We need the nose of a loadbreak contact. As a 200 A elbow is pulled, the copper leaves the bushing's contact first, and this part follows through. The arc burns along its surface, and the part has to help put it out. On closing it enters the bushing first and guides the copper in.

Measure from the copper rod's end face. The rod is 12.7 mm across, and so is the sprung contact that slides over both. The bushing's bore leaves 63 mm in front of the copper. A glass-fibre pin, 7 mm thick, stands 47.5 mm out of the rod. It has a groove 6 mm across and 4 mm wide, centred at 7 mm. The pin must not be exposed to the arc. Plan for 100,000 a year.

Acetal gives off gas where an arc touches it, and the gas cools the arc until it goes out at a current zero. A melamine-filled grade is chosen, injected directly round the glass-fibre pin.

The body is 12.7 mm across, flush with the copper, so the contact's fingers slide from one to the other without a step. It is 50.5 mm long, which gives the arc most of the 63 mm available and leaves some play at the bottom of the bore.

The wall over the pin is 2.85 mm, thinning to 2 mm beside the pin's tip, where the nose narrows, and 3 mm covers its end. So most of the moulding is nearly even and shrinks evenly. Plastic fills the pin's groove and keys the two together.

Over the last 7 mm the nose narrows toward 10 mm, with rounded edges, to find the bushing's bore at the end of a long stick.

The model, in build123d:

```python
"""Arc follower. Its surface gives off the gas that puts out the arc."""

from build123d import *

FLAT_Y = -4.5
CHAMFER = 0.8
PROBE_D, TIP_Y, NOSE_L, NOSE_D = 12.7, -148, 7, 10
ROD_L = 93
PIN_D = 7
PIN_SEAT = 12
TIP_COVER = 3
KEY_D = 6
KEY_W = 4
CRIMP_Z = -5.5
KEY_Z = 7
FOLLOWER_L = FLAT_Y - TIP_Y - ROD_L
PIN_END = FOLLOWER_L - TIP_COVER


def outline(*corners):
    """A face in XY through corners (x, y) or (x, y, fillet radius)."""
    with BuildSketch() as sketch:
        Polygon(*[c[:2] for c in corners], align=None)
        for x, y, radius in (c for c in corners if len(c) == 3):
            fillet(sketch.vertices().sort_by_distance((x, y, 0))[0], radius)
    return sketch.face()


def make_follower_pin():
    """z = 0 is the end of the rod."""
    with BuildPart() as pin:
        with BuildSketch(Plane.XY.offset(-PIN_SEAT)):
            Circle(PIN_D / 2)
        extrude(amount=PIN_SEAT + PIN_END)
        chamfer(pin.edges().sort_by(Axis.Z)[0], CHAMFER)
        with BuildSketch(Plane.XZ), Locations((PIN_D / 2, CRIMP_Z), (PIN_D / 2, KEY_Z)):
            Rectangle(PIN_D - KEY_D, KEY_W)
        revolve(mode=Mode.SUBTRACT)
    return pin.part


def follower_body(diameter):
    with BuildPart() as body:
        revolve(Plane.XZ * outline((0, 0), (diameter / 2, 0), (diameter / 2, FOLLOWER_L - NOSE_L, 15),
                                   (NOSE_D / 2, FOLLOWER_L, 2.5), (0, FOLLOWER_L)))
    return body.part


with BuildPart() as follower:
    add(follower_body(PROBE_D))
    add(make_follower_pin(), mode=Mode.SUBTRACT)

result = follower.part
```
